For transport, a drone's six arms stand upright in a ring. One loose piece must hold them all, and come off by hand in the field.

The arms are carbon tubes of 30 mm diameter, spaced every 60 degrees. At the height where the piece sits, their axes are 123.6 mm from the centre, and they lean outward by 3 degrees. On four of the arms an 8 mm hose runs along the tube's outer side, 20 mm from axis to axis. Folded propeller blades hang inside the ring and end 29 mm above that height, so stay below them. When the van brakes, an arm pulls outward by about 20 N. The tubes must not be scratched, and the piece gets wet with spray residue. It must need no tools and no loose fasteners. 150 a year.

One soft plate with six snap-in notches does this without any fastener. I cut it by laser from 16 mm closed-cell EVA foam, which soaks up no spray and can't scratch the tubes. Centred at the given height, it rises 8 of the 29 mm.

Each notch is a 29 mm circle on the 123.6 mm radius, so it squeezes a 30 mm tube lightly. Its mouth is only 20 mm wide. The tube must push the foam apart by 10 mm to get in or out, and that is what holds it against the outward pull. The 20 N hold is to be tried on the first foam. Where an arm has a hose, the hose lies in the mouth with 6 mm free on each side.

The outline is a hexagon, 266 mm across flats, with its corners at the arms. That puts the most foam where the jaws reach round the tubes. A triangular hole in the middle, about 49 mm wide, gives the hand a grip.

The model, in build123d:

```python
"""Spacer. z = 0 is its underside, so the brief's height lies at z = 8."""

import math
from build123d import *

PIVOT_R = 86
PIVOT_Z = 399
FOLD = 87
TUBE_DROP = 22
SPACER_Z, SPACER, SPACER_SIDE, SPACER_NOTCH, SPACER_MOUTH, SPACER_GRIP = 689, 16, 133, 29, 20, 24
SPACER_R = PIVOT_R + TUBE_DROP / math.sin(math.radians(FOLD)) + (SPACER_Z + SPACER / 2 - PIVOT_Z) / math.tan(math.radians(FOLD))


def spun(points, angle):
    """Points (x, y, ...) turned about the origin."""
    c, s = math.cos(math.radians(angle)), math.sin(math.radians(angle))
    return [(p[0] * c - p[1] * s, p[0] * s + p[1] * c, *p[2:]) for p in points]


def rounded_edges(corners, closed=True):
    """Lines and tangent arcs through corners (point, radius)."""
    stations = []
    for k, (here, radius) in enumerate(corners):
        if not radius:
            stations.append((here, None, here))
            continue
        back, on = (corners[k - 1][0] - here).normalized(), (corners[(k + 1) % len(corners)][0] - here).normalized()
        half = math.radians(back.get_angle(on)) / 2
        reach = radius / math.tan(half)
        stations.append((here + back * reach, here + (back + on).normalized() * (radius / math.sin(half) - radius), here + on * reach))
    edges = []
    for k, (start, middle, end) in enumerate(stations):
        if middle is not None:
            edges.append(Edge.make_three_point_arc(start, middle, end))
        following = stations[(k + 1) % len(stations)][0]
        if (closed or k + 1 < len(stations)) and (following - end).length > 1e-6:
            edges.append(Edge.make_line(end, following))
    return edges


def outline(*corners):
    """A face through corners (x, y) or (x, y, radius)."""
    return Face(Wire(rounded_edges([(Vector(c[0], c[1]), c[2] if len(c) > 2 else 0) for c in corners])))


corner = SPACER_SIDE / math.cos(math.radians(30))
with BuildPart() as spacer:
    with BuildSketch():
        RegularPolygon(corner, 6, rotation=30)
        with PolarLocations(SPACER_R, 6, 30):
            Circle(SPACER_NOTCH / 2, mode=Mode.SUBTRACT)
            Rectangle(SPACER_SIDE, SPACER_MOUTH, align=(Align.MIN, Align.CENTER), mode=Mode.SUBTRACT)
        add(outline(*(spun([(SPACER_GRIP + 6, 0, 2)], angle)[0] for angle in (45, 165, 285))), mode=Mode.SUBTRACT)
    extrude(amount=SPACER)

result = spacer.part
```
